- Bearing between a push rod's eye and a crank pin in a powered knee; one goes in from each side.
- Pin: hardened and ground, 8 mm, fixed in a fork with 26 mm between its cheeks.
- Eye: steel, 14 mm thick, centred in the fork. Hole 10 mm with 0.4 mm chamfers; the flat round it is 14.3 mm across.
- The eye must stay centred in the fork, and must not rub on the aluminium cheeks.
- Motion: swings thousands of times a day, through up to about 120 degrees.
- Load: 3.5 kN on the eye at most, in both directions along the rod.
- No relubrication between services. 10 a year.

Slow swinging under high load suits a plain bearing better than rollers, which would hardly fit between an 8 mm pin and a 10 mm hole. Phosphor bronze runs well on the hardened pin, but only with grease, since it carries no lubricant of its own. Pin and bores are greased at assembly and at each service, and the room between the two bushes is packed with grease as a store. Whether one filling lasts from service to service is still to be tried.

Each bush reaches 6.8 mm into the eye, so the two leave 0.4 mm between them and never meet before their collars seat. The pressure in the eye is 3,500 / (2 x 6.8 x 8) = 32 MPa.

The outside is 10.03 mm, a light press fit. Pressing closes the bore by about 0.025 mm, so it is turned to 8.07 mm and ends near 8.045, free on the pin without a last reaming.

The collar is 5.8 mm long in a gap of 6 mm: it centres the eye with 0.2 mm of play per side and puts bronze against the cheek. At 14 mm across it just stays on the eye's flat.

CAD program (build123d, mm):

```python
"""Eye bush."""

import math
from build123d import *

CRANK_PIN_D = 8
EYE_HALF = 7
EYE_BORE = 10
EYE_COLLAR = 5.8
EYE_PLAY = 0.07  # the bushes close by 0.025 as they are pressed in
EYE_BUSH = ((CRANK_PIN_D + EYE_PLAY, 0.2 - EYE_HALF), (EYE_BORE + 0.03, 0.2 - EYE_HALF, 0.3), (EYE_BORE + 0.03, 0), (14, 0), (14, EYE_COLLAR, 0.4), (CRANK_PIN_D + EYE_PLAY, EYE_COLLAR, 0.4))


def corners(section):
    """The radius and z of each corner of a half section, with its chamfers cut."""
    points, out = [(c[0] / 2, c[1]) for c in section], []
    for k, corner in enumerate(section):
        (r, z), size = points[k], corner[2] if len(corner) > 2 else 0
        for r1, z1 in (points[k - 1], points[(k + 1) % len(points)]) if size else ():
            length = math.hypot(r1 - r, z1 - z)
            out.append((r + (r1 - r) * size / length, z + (z1 - z) * size / length))
        if not size:
            out.append((r, z))
    return out


def half_section(section):
    with BuildSketch(Plane.XZ) as sketch:
        Polygon(*corners(section), align=None)
    return sketch.sketch


with BuildPart() as bush:
    revolve(half_section(EYE_BUSH), Axis.Z)

result = bush.part
```
